Close a window in the side of a robot's forearm and bring the wrist motor's leads and the tool's services out through the same piece. The window is 78 x 38 mm in a flat pad of 100 x 52 mm, with four M4 threads at 86 x 38 mm around the window's centre.

Three bought fittings pass through, each held by a nut on the inside, within the window:
- a split M25 cable gland, nut 30 mm across flats;
- an air union, M14, nut 17 mm across flats;
- a signal socket, M14, with the same nut.

A fitter must get a socket wrench over each M14 nut. The only loads are tugs on the leads. There is oil mist outside. 300 a year.

Three nuts have to share a 78 x 38 mm window, so their layout settles the plate. The gland sits 20 mm to one side of the centre. The two M14 holes are on the other side, set diagonally at (-10, 8) and (-28, -8). That puts them 24 mm apart, enough for a socket wrench on either nut, and every nut stays inside the window.

The plate is flat 2 mm DC01 sheet, which holds the fittings against a tug. Laser cutting makes outline and holes in one pass without tooling, which suits 300 a year.

At 98 x 50 mm it overlaps the window by 10 mm at the ends and 6 mm along the sides, and stays within the pad. Its corners are rounded to 7 mm. The fitting holes are 0.3 mm larger than their threads, and 4.5 mm holes take the M4 screws. Powder coating protects the steel from the mist.

The part in build123d (millimetres):

```python
"""Cable plate."""

from build123d import *

CLEAR = {3: 3.4, 4: 4.5, 5: 5.5, 6: 6.6, 8: 9, 10: 11, 12: 13.5, 16: 18}
CABLE_PLATE = (98, 50)
CABLE_PLATE_SCREWS = (86, 38)
PLATE_GLAND, PLATE_SOCKET, PLATE_AIR = (20, 0), (-10, 8), (-28, -8)  # on the cable plate, with room for a socket on each nut: the wrist motor's leads, the tool's signals, the tool's air
SHEET = 2
WRIST_GLAND_D = 25
PORT_D = 14


def corners(length, width):
    return [(i * length / 2, j * width / 2) for i, j in ((1, 1), (-1, 1), (-1, -1), (1, -1))]


def pierced(size, corner, thickness, *holes, window=None):
    """A flat plate; holes are pairs of diameter and spots."""
    with BuildPart() as plate:
        with BuildSketch():
            RectangleRounded(*size, corner)
            for d, spots in holes:
                with Locations(*spots):
                    Circle(d / 2, mode=Mode.SUBTRACT)
            if window:
                with Locations(*window[2]):
                    RectangleRounded(*window[0], window[1], mode=Mode.SUBTRACT)
        extrude(amount=thickness)
    return plate.part


result = pierced(CABLE_PLATE, 7, SHEET, (CLEAR[4], corners(*CABLE_PLATE_SCREWS)), (WRIST_GLAND_D + 0.3, [PLATE_GLAND]), (PORT_D + 0.3, [PLATE_SOCKET, PLATE_AIR]))
```
